A quad's rider sits on a foam pad. Something must carry the pad on the frame and close the sides below it, where the battery and air filter are.

1. The frame has two level rails of 30 mm square box, whose outer faces are 280 mm apart. Two cross members between them are flush with their tops; no open bay is longer than 155 mm.
2. Along the rails there are 400 mm of room, from the tank cover in front to a rack foot behind.
3. Each rail has 3.8 mm holes in its outer face, 15 mm below its top, 33 and 153 mm behind the tank cover.
4. The fenders begin 18 mm outside the rails.
5. The sides should be closed to at least 100 mm below the rails' tops at the front, beside the rider's calves.
6. An 80 kg rider, with 3 g bumps. Mud and washing.
7. The seat must come off for the battery. 50 a year.

One folded sheet can be both seat base and side panels. The top lies on the rails and the flush cross members, so the frame carries the rider's 2.4 kN and the sheet only bridges short bays. 2 mm of 5052 aluminium is enough for that; it folds without cracking and doesn't rust where the coating is scratched.

The pan is 395 mm long and 282 mm wide inside. At 280 mm, the width over the rails, it would have no play for paint or for the tolerances of folding and welding, and might jam. With 1 mm to each side it drops over the rails and finds its own place. Two skirts hang 110 mm below the rails' tops. Over the rear half their lower edge rises to 30 mm at the tail. Square front lower corners could cut the rider's calves, so they are rounded to 8 mm, and all edges are deburred. The front edge is still straight to 102 mm below the rails' tops.

Two 5.5 mm holes in each skirt, 30 and 150 mm from the front edge, meet the rails' holes. Four tapping screws hold the seat sideways, and none of them carries the rider. Sheet, screw heads and 1 mm of play together take about 7 mm of the 18 mm beside the rail. Laser and press brake need no tool of their own.

CAD program (CadQuery, mm):

```python
"""Seat pan. Its skirts are the side panels; x runs rearward from its front edge, 3 mm behind the tank cover, and z = 0 is the rails' tops."""

import cadquery as cq

SCREW_CLEAR = 5.5
RAIL = 30
RAIL_X = 125
SEAT_L = 395
PAN_T, PAN_SKIRT, PAN_SCREWS = 2, 110, (30, 150)
PAN_PLAY = 1  # to each side of the rails, for paint and for the tolerances of folding and welding


def block(half, top, r):
    """A block from the skirts' lower edges up to top, with its long upper edges rounded."""
    return (
        cq.Workplane("XY", origin=(0, 0, -PAN_SKIRT))
        .box(SEAT_L, 2 * half, PAN_SKIRT + top, centered=(False, True, False))
        .faces(">Z")
        .edges("|X")
        .fillet(r)
    )


half = RAIL_X + RAIL / 2 + PAN_PLAY  # to the skirts' inner faces
pan = block(half + PAN_T, PAN_T, 2 * PAN_T).cut(block(half, 0, PAN_T))

rear = (
    cq.Workplane("XZ")
    .polyline([(SEAT_L - 200, -PAN_SKIRT - 1), (SEAT_L + 1, -PAN_SKIRT - 1), (SEAT_L + 1, -RAIL)])
    .close()
    .extrude(200, both=True)
)
pan = pan.cut(rear)
pan = pan.edges("|Y and <X and <Z").fillet(8)  # beside the rider's calves; all edges are deburred too

screws = (
    cq.Workplane("XZ")
    .pushPoints([(x, -RAIL / 2) for x in PAN_SCREWS])
    .circle(SCREW_CLEAR / 2)
    .extrude(200, both=True)
)

result = pan.cut(screws)
```
